A vane actuator needs 20,000 output shafts a year. Measured from the vane's mid-length, toward the output, two ball bearings, 6 mm wide, with 8 mm bores and 11.5 mm inner rings have their inner faces at ±20 mm and must locate the shaft with 0.1 mm of end play. A plastic vane is moulded on between them, 38.6 mm long, and passes 2.7 N m either way, up to 7 N m when a stop halts the load, and 760 N sideways. The customer's coupling needs 8 g6 up to a tip at +52, a 2 × 2 × 14 key centred at +42.5 in line with the vane, and an M3 thread in the tip. A stop kit needs a 6 mm square from −36.5 to −45.5, and pushes it sideways with 160 N at −41. The tip also takes 30 N across and 25 N along, in dusty air with light splashes.

The steps are all round, so I turn it from C45 bar, then mill the keyway and square. The ends are ground to 7.97 mm and nickel-plated all over by 0.01 mm. That gives 7.99 mm, within 8 g6, and lets them slide into the bearings.

An 11 mm collar touches only the inner rings. It is turned to end at ±19.94, which plating brings to ±19.95, so the end play is 0.1 mm. Turned to ±19.95, it would leave only 0.08 mm. It is knurled to carry the vane's torque. Undercuts of 7.6 mm let the grinding wheel run out. The rear one is bent most: the stop's 160 N and the vane's side force make about 90 MPa there, and 2.7 N m twists it with 31 MPa. When a stop inside halts the load, 7 N m twists the front one with 81 MPa. All are low for C45.

The keyway is 1.99 mm wide before plating, so it grips the key, and 1.2 mm deep, which leaves 1.3 mm of steel above the M3 thread.

The model, in CadQuery:

```python
"""Shaft."""

from math import radians, tan
import cadquery as cq

HALF = 28  # from the vane's mid-length to the drive's mounting face
CHAMFER = 0.4
BEARING_Z = 20
NOMINAL_D = 8
SHAFT_D = 7.97
NICKEL = 0.01  # plated all over, the collar's ends too
TIP_Z, TAIL_Z = HALF + 24, -HALF - 17.5
END_D, END_PITCH, END_SINK = 3, 0.5, 4.4  # M3 in the tip
END_DEPTH, END_DRILLED = 7, 9
SQUARE_AF, SQUARE_L = 6, 9  # for the stop and sensor kits
KEY_W = 2
KEY_Z = 42.5
KEYWAY_W, KEYWAY_L, KEYWAY_H = 1.99, 14.1, 1.2  # P9 when plated, which grips the key
COLLAR_D = 11
COLLAR_Z = BEARING_Z - 0.05 - NICKEL  # when plated, end play of 0.1 between the bearings
UNDERCUT_D, UNDERCUT_W = 7.6, 0.9  # run-out for the grinding wheel


def slope(angle):
    return tan(radians(angle))


def blind_hole(d, depth, drill, drilled, sink):
    """Cutter for a tapped hole that runs from z = 0 down: countersink, full size, drilling and its point."""
    return (
        cq.Workplane("XZ")
        .polyline([
            (0, -drilled - drill / 2 / slope(59)), (drill / 2, -drilled), (drill / 2, -depth), (d / 2, -depth),
            (d / 2, (d - sink) / 2), (sink / 2, 0), (0, 0),
        ])
        .close()
        .revolve(360, (0, 0), (0, 1))
    )


def make_shaft():
    """Through shaft; the knurl that carries the vane's torque is drawn plain."""
    r = SHAFT_D / 2

    def end(z):
        """From the collar outward: undercut and shaft end."""
        return [(COLLAR_D / 2, COLLAR_Z), (UNDERCUT_D / 2, COLLAR_Z), (UNDERCUT_D / 2, COLLAR_Z + UNDERCUT_W), (r, COLLAR_Z + UNDERCUT_W),
                (r, z - CHAMFER), (r - CHAMFER, z), (0, z)]

    shaft = (
        cq.Workplane("XZ")
        .polyline([(x, -z) for x, z in reversed(end(-TAIL_Z))] + end(TIP_Z))
        .close()
        .revolve(360, (0, 0), (0, 1))
    )
    tapping = blind_hole(END_D, END_DEPTH, END_D - END_PITCH, END_DRILLED, END_SINK).translate((0, 0, TIP_Z))
    # Keyway, in line with the vane
    keyway = (
        cq.Workplane("XZ")
        .workplane(offset=NOMINAL_D / 2 - KEYWAY_H)
        .center(0, KEY_Z)
        .slot2D(KEYWAY_L, KEYWAY_W, 90)
        .extrude(KEY_W)
    )
    # Square, with a flat toward the vane
    square = (
        cq.Workplane("XY")
        .workplane(offset=TAIL_Z)
        .circle(NOMINAL_D)
        .rect(SQUARE_AF, SQUARE_AF)
        .extrude(SQUARE_L)
    )
    return shaft.cut(tapping).cut(keyway).cut(square)


result = make_shaft()
```
